A table tennis ball launcher of about 1.7 kg stands on three legs, each with one foot at its tip. The head sweeps from side to side all the time, and the table's painted top must not be scratched.
- The leg's tip has a round, flat face 8 mm across, 4.5 mm above the table.
- In its middle is a blind hole, 8.5 mm deep, 4.6 mm across at the mouth and 4.4 mm at the end.
- The foot goes in by hand from below and stays in when the launcher is lifted. No glue.
- Load: 6 N standing, up to 84 N when somebody leans on the launcher.
- Needed: 60,000 a year.

Grip without scratches points to rubber, and rubber also holds itself in a plain hole. Natural rubber is pressed in a mould that parts at the shoulder, so both halves release freely.

The pad is 8 mm across at the shoulder, to match the leg's face, and 4.5 mm high, to fill the gap to the table. Its lower edge is rounded by 1 mm. The flat that remains is about 5.5 mm across, so 84 N presses on it with 84 ÷ 24 = 3.5 MPa.

The stem is 5.1 mm at the shoulder and 5.0 mm at the end, about 0.5 mm larger than the hole all the way up. It is 6 mm long as moulded. Rubber keeps its volume, so in the narrower hole the stem grows to about 7.5 mm. That leaves about 1 mm free above it, so the shoulder seats before the stem touches bottom. A rounded end starts it in the hole.

The model, in OpenSCAD:

```openscad
// Foot.

$fn = 96;

SOLE_Z = 4.5;
FOOT_D = 8;
FOOT_STEM = 5;

function xy(c) = [c[0], c[1]];
function unit(v) = v / norm(v);

// Points of a counterclockwise arc of radius r at the convex corner p.
function arc(before, p, after, r, steps = 24) =
    let (
        a = unit(before - p),
        b = unit(after - p),
        half = acos(a * b) / 2,
        centre = p + unit(a + b) * r / sin(half),
        start = p + a * r / tan(half) - centre,
        from = atan2(start[1], start[0])
    )
    [for (i = [0:steps])
        let (t = from + (180 - 2 * half) * i / steps)
        centre + r * [cos(t), sin(t)]];

// Lines through corners [u, v, radius], with an arc at each that has a radius.
module outline(corners) {
    n = len(corners);
    polygon([
        for (k = [0:n - 1])
            let (c = corners[k])
            each len(c) < 3
                ? [c]
                : arc(xy(corners[(k + n - 1) % n]), xy(c), xy(corners[(k + 1) % n]), c[2])
    ]);
}

module foot() {
    rotate_extrude()
        outline([
            [0, 0],
            [FOOT_D / 2 - 0.3, 0, 1],
            [FOOT_D / 2, SOLE_Z],
            [FOOT_STEM / 2 + 0.05, SOLE_Z],
            [FOOT_STEM / 2, SOLE_Z + 6, 0.8],
            [0, SOLE_Z + 6]
        ]);
}

foot();
```
